- Carries a 1.1 kg pump rotor at 48,000 rpm on magnetic bearings with a 0.3 mm radial gap; 600 a year.
- Datum: lower end, z 0.
- M8 x 1 nut and a thrust disc, bore 8, whose sleeve ends at z 29.85.
- Backup bearings, bore 12: z 30 to 36 and z 189 to 195. The rotor lands in them without power, and must stop axially before a 0.4 mm gap closes.
- Laminated journal, bore 15, z 41 to 56; sensor target, bore 15, to 74.5; motor magnet, bore 15.1, glued, to 98.5.
- Aluminium drum, bore 18, z 106 to 171.
- Above it, a magnet carrier with a 15.7 mm bore is lowered over the shaft; its magnets must not strike the rotor's, 0.5 mm away.
- The shaft must be held from the top while the nut is turned. Nothing may pass z 203.5.

Landing at speed needs a hard surface, so the shaft is 420 stainless: turned, induction-hardened, ground and balanced.

Both landing journals are 11.7 mm, which gives 0.15 mm of play in the bearings, half the magnetic gap. The shoulder above the lower bearing stands 0.15 mm clear of it and stops the rotor's fall well inside the 0.4 mm.

From there the diameters rise to a 22 mm collar at z 98.5 to 106. Magnet, target and journal go on from below and the drum from above, with the collar as the stop for both sides. The seats are 15.02 mm for the journal, 15.04 mm for the target and 18.04 mm for the drum, so all three are tight.

Past the drum, a 15 mm nose up to z 187 leaves 0.35 mm to the carrier. It touches first and keeps the magnets apart during assembly. Two flats, 10 mm across, hold the shaft for the nut.

The part in build123d (millimetres):

```python
"""Shaft. Its nose guides the magnet carrier in; the flats hold it while the nut is turned."""

from itertools import accumulate
from build123d import *

NUT_THREAD = (8, 1)
PRESS = 0.02
EDGE = 0.5
FOOT_H = 14
BASE_H = 54
COVER_H = 5
SPIGOT_H = 4
BASE_Z = FOOT_H + COVER_H
MIDDLE_Z = BASE_Z + BASE_H
DECK_Z = MIDDLE_Z + SPIGOT_H
SEAT_R = 9
DISCS = {  # pitch, blade root, blade height, angle, thickness, count
    "inlet": (15, 25, 8, 35, 0.9, 16),
    "middle": (11, 28, 5, 30, 0.9, 24),
    "outlet": (8, 38, 3, 20, 0.8, 32)}
ROWS = ["outlet"] * 2 + ["middle"] * 3 + ["inlet"] * 2
DRAG_H = 77
HUB_H = 7
ROW_Z = list(accumulate([DISCS[row][0] for row in ROWS], initial=DECK_Z + DRAG_H))
HUB_Z = ROW_Z[0] - HUB_H
ROTOR_MAGNET = (14, 17, 4)
RINGS = 3
BEARING = (6, 12, 6)
KEEPER_H = 3
CUP_WELL = 4
CARRIER_SEAT = 14
RINGS_H = RINGS * ROTOR_MAGNET[2]
SPIDER_Z = ROW_Z[-1] - 1
RINGS_Z = SPIDER_Z - 1 - KEEPER_H - RINGS_H
LANDING = 0.15
AXIAL_GAP = 0.4  # it also takes in the end play of the lower backup bearing and of its seat
POT_H = 12.5
THRUST_H = 4
THRUST_SEAT = 3.995
SHAFT_R, TIP_Z, SHAFT_L, SHAFT_FLATS = 7.5, 41, 202, (10, 5)
JOURNAL_R = 11
JOURNAL_Z = 82
JOURNAL_H = 15
TARGET_H = 18.5
MAGNET_H = 24
BEARING_Z = DECK_Z - BEARING[2]
THRUST_Z = BEARING_Z - POT_H - AXIAL_GAP - THRUST_H
MAGNET_Z = JOURNAL_Z + JOURNAL_H + TARGET_H
DOWN = (Align.CENTER, Align.CENTER, Align.MAX)
CUT = Mode.SUBTRACT


def turned(*points):
    """Revolves a section of (r, z) points about z; a third number chamfers that corner."""
    with BuildSketch(Plane.XZ) as section:
        Polygon(*[p[:2] for p in points], align=None)
        for r, z, size in [p for p in points if len(p) == 3]:
            chamfer(section.vertices().sort_by_distance((r, z))[0], size)
    revolve(section.sketch, Axis.Z)


steps = [(NUT_THREAD[0] / 2, THRUST_Z, 0.7), (3.3, THRUST_Z + 3, 0), (THRUST_SEAT, BEARING_Z - LANDING, 0.3),  # radius, top, chamfer
         (BEARING[0] - LANDING, DECK_Z + LANDING, 0.3), (SHAFT_R + PRESS / 2, JOURNAL_Z + JOURNAL_H, 0.3), (SHAFT_R + PRESS, MAGNET_Z + MAGNET_H, 0)]
points, low = [(0, 0)], 0
for r, top, edge in steps:
    points += [(r, low, edge) if edge else (r, low), (r, top - TIP_Z)]
    low = top - TIP_Z
seat, stub = SEAT_R + PRESS, BEARING[0] - LANDING
floor, nose = RINGS_Z - CUP_WELL - TIP_Z, RINGS_Z + CARRIER_SEAT - 2 - TIP_Z
with BuildPart() as shaft:
    turned(*points, (JOURNAL_R, low), (JOURNAL_R, HUB_Z - TIP_Z), (seat, HUB_Z - TIP_Z, 0.7), (seat, floor, EDGE), (SHAFT_R, floor, EDGE),
           (SHAFT_R, nose, EDGE), (stub, nose, EDGE), (stub, SHAFT_L, EDGE), (0, SHAFT_L))
    with Locations((0, 0, SHAFT_L)), PolarLocations(SHAFT_FLATS[0] / 2 + 1, 2):
        Box(2, *SHAFT_FLATS, align=DOWN, mode=CUT)

result = shaft.part
```
